A rover's electronics housing is a stack of rectangular tiers, each 200 mm wide and 306 long outside. This one, third from below, houses the computer and carries the camera. One a year, outdoors.

Datum: centre line, front face, underside.

- The next tier starts 34.4 mm up. The one below ends in a lip 3 mm high and 1.2 thick, 1.8 mm inside the outline and 2.7 at the front. The one above has a matching recess, 3.5 mm deep, inside a 1.3 mm skin.
- Four M4 tie screws run through the stack, 91 mm each side, at 28 and 278 mm.
- A computer tray, 136 mm wide, rests 8.5 mm up on four M3 screws, 62 mm each side, at 38 and 86 mm. With it out, the tier below must lie open.
- Camera bracket: two 2.9 mm tapping screws in the front, 73 and 87 mm right of centre, 18.2 mm up. A 16 mm ribbon enters above it.
- Rear: two M4 screws, 92 mm each side, 17.2 mm up, hold the stack to the frame.
- About 10 W of heat must leave the stack. The rear wall is vented through a 120 x 22 mm membrane on its inside.

The tier below must lie open, so this one is a ring without a floor. With lips, recesses and bosses on all sides and one needed a year, it is printed in PA12 powder and painted.

Walls are 3 mm. The top lip repeats the one below, and the recess under the walls leaves a 1.3 mm skin with 0.5 mm of play, and more at the front, so the tiers locate each other and shed water outward.

Two side ledges carry the tray. They start 56 mm from the centre, so the tray overlaps each by 12 mm and the middle stays free. Bosses under them take M3 inserts.

The tie screws pass through 14 mm tubes, which carry the clamping force past the thin lips. Corner blocks at the rear give the M4 inserts 10.5 mm of depth.

Thirteen slots of 3 x 16 mm in the rear wall span 111 mm, inside the membrane's 120. They let the housing breathe but carry little heat: even bare, they and those of the tier below would pass under 2 W at 20 K. The 10 W leaves through the walls. The sides of the four tiers, 0.14 m² at about 4 W/m²K, pass it with the air inside some 18 K warmer than outside, before the lids and the floor help.

An 18 mm notch at the top of the front wall lets the camera's ribbon in. It breaks the lip, and unfilled it would leave a gap 3 mm high round the ribbon, where driven rain gets in. So the ribbon is bedded in silicone before the next tier goes on, over and under, across the whole 18 x 3 mm. The silicone stands about 1 mm proud, so that the next tier's skin presses into it. It is a neutral-cure one, as the acid from the common kind attacks contacts. Whoever parts these two tiers later must cut the seal and make it anew.

The model, in FreeCAD:

```python
"""Computer tier. The underside is z = 0 and the centre line x = 0; the front face is y = -156, and the rover's right is -x."""

import FreeCAD as App
import Part
from FreeCAD import Vector

BAR_T = 3
FRAME_END = 153
MID_Z = 259
RAIL_REAR = FRAME_END - BAR_T
TOP_FRONT = -156
PILOT = 2.3
TIER_W, TIER_YS, TIER_H, TIER_WALL = 200, (TOP_FRONT, RAIL_REAR), 34.4, 3
TIER_ZS = [MID_Z + k * TIER_H for k in range(4)]
LIP_H, SKIRT_T, LIP_PLAY, LIP_SETBACK = 3, 1.3, 0.5, 0.9  # the tiers are screwed at the rear, so the front lip has more room
TIES = [(x, y) for x in (-91, 91) for y in (-128, 122)]
TIE_HOLE = 5.5
TIE_TUBE = 14
REAR_SCREW_X, REAR_SCREW_ZS = 92, (276, 345, 374)
VENT_Z = 18
VENT_H = 16
TRAY_Z = 8.5
TRAY_SCREWS = [(x, y) for x in (-62, 62) for y in (-118, -70)]
CAMERA_X = -80
CAMERA_Z = 337
HOLDER_SCREWS = [(-7, 9), (7, 9)]


def block(xs, ys, zs):
    """A box between three pairs of faces."""
    return Part.makeBox(abs(xs[1] - xs[0]), abs(ys[1] - ys[0]), abs(zs[1] - zs[0]), Vector(min(xs), min(ys), min(zs)))


def bosses(spots, d, ends, axis="Z"):
    """Cylinders along an axis; a spot gives the two other coordinates, in the order x, y, z."""
    length = ends[1] - ends[0]
    if axis == "Y":
        return [Part.makeCylinder(d / 2, length, Vector(x, ends[0], z), Vector(0, 1, 0)) for x, z in spots]
    return [Part.makeCylinder(d / 2, length, Vector(x, y, ends[0])) for x, y in spots]


def both(size):
    return -size / 2, size / 2


def tier_ring(inset, inner_inset, zs, setback=0):
    """A frame that follows the tiers' outline; its front may stand back."""
    front, rear = TIER_YS[0] + setback, TIER_YS[1]
    outer = block(both(TIER_W - 2 * inset), (front + inset, rear - inset), zs)
    inner = block(both(TIER_W - 2 * inner_inset), (front + inner_inset, rear - inner_inset), zs)
    return outer.cut(inner)


def tier_walls():
    """Walls with broken seam edges, tubes for the tie screws, and the lip that locates the next tier."""
    walls = block(both(TIER_W), TIER_YS, (0, TIER_H))
    walls = walls.makeChamfer(0.4, walls.Edges)
    walls = walls.cut(block(both(TIER_W - 2 * TIER_WALL), (TIER_YS[0] + TIER_WALL, TIER_YS[1] - TIER_WALL), (0, TIER_H)))
    walls = walls.fuse(bosses(TIES, TIE_TUBE, (0, TIER_H)))
    lip = tier_ring(SKIRT_T + LIP_PLAY, TIER_WALL, (TIER_H - LIP_H, TIER_H + LIP_H), setback=LIP_SETBACK)
    return walls.fuse(lip).removeSplitter()


def tier_rebate():
    return tier_ring(SKIRT_T, TIER_WALL + LIP_PLAY, (0, LIP_H + LIP_PLAY))


def insert_bosses(body, spots, top):
    """Bosses for M3 inserts, hanging under a face."""
    body = body.fuse(bosses(spots, 9, (top - 8, top)))
    return body.cut(bosses(spots, 4, (top - 6.5, top)))


def rear_inserts(body, z):
    """Corner blocks with seats for M4 inserts."""
    for side in (-1, 1):
        body = body.fuse(block((side * (REAR_SCREW_X - 6), side * (TIER_W / 2 - TIER_WALL)), (RAIL_REAR - 13, RAIL_REAR - TIER_WALL), (z - 6, z + 6)))
    return body.cut(bosses([(-REAR_SCREW_X, z), (REAR_SCREW_X, z)], 5, (RAIL_REAR - 10.5, RAIL_REAR), "Y"))


def rear_vents():
    """Slots in the rear wall, which the membrane covers from inside"""
    ys = (RAIL_REAR - TIER_WALL, RAIL_REAR + TIER_WALL)
    zs = (VENT_Z - VENT_H / 2, VENT_Z + VENT_H / 2)
    return [block((9 * k - 1.5, 9 * k + 1.5), ys, zs) for k in range(-6, 7)]


wall, (first, last) = TIER_YS[0], (TRAY_SCREWS[0], TRAY_SCREWS[-1])
camera = [(CAMERA_X + x, CAMERA_Z + z - TIER_ZS[2]) for x, z in HOLDER_SCREWS]

tier = tier_walls()
for side in (-1, 1):  # ledges for the tray
    tier = tier.fuse(block((side * (last[0] - 6), side * (TIER_W / 2 - TIER_WALL)), (first[1] - 6, last[1] + 6), (TRAY_Z - 4, TRAY_Z)))
tier = insert_bosses(tier, TRAY_SCREWS, TRAY_Z)
tier = tier.cut(tier_rebate())
tier = rear_inserts(tier, REAR_SCREW_ZS[1] - TIER_ZS[2])
tier = tier.fuse(bosses(camera, 7, (wall + TIER_WALL, wall + 9), "Y"))
tier = tier.cut(bosses(camera, PILOT, (wall, wall + 8), "Y"))
tier = tier.cut(bosses(TIES, TIE_HOLE, (0, TIER_H)))
tier = tier.cut(block((CAMERA_X - 9, CAMERA_X + 9), (wall, wall + 2 * TIER_WALL), (TIER_H - LIP_H, TIER_H + LIP_H)))  # notch for the camera's ribbon, filled with silicone at assembly
tier = tier.cut(rear_vents())

result = tier.removeSplitter()
Part.show(result)
```
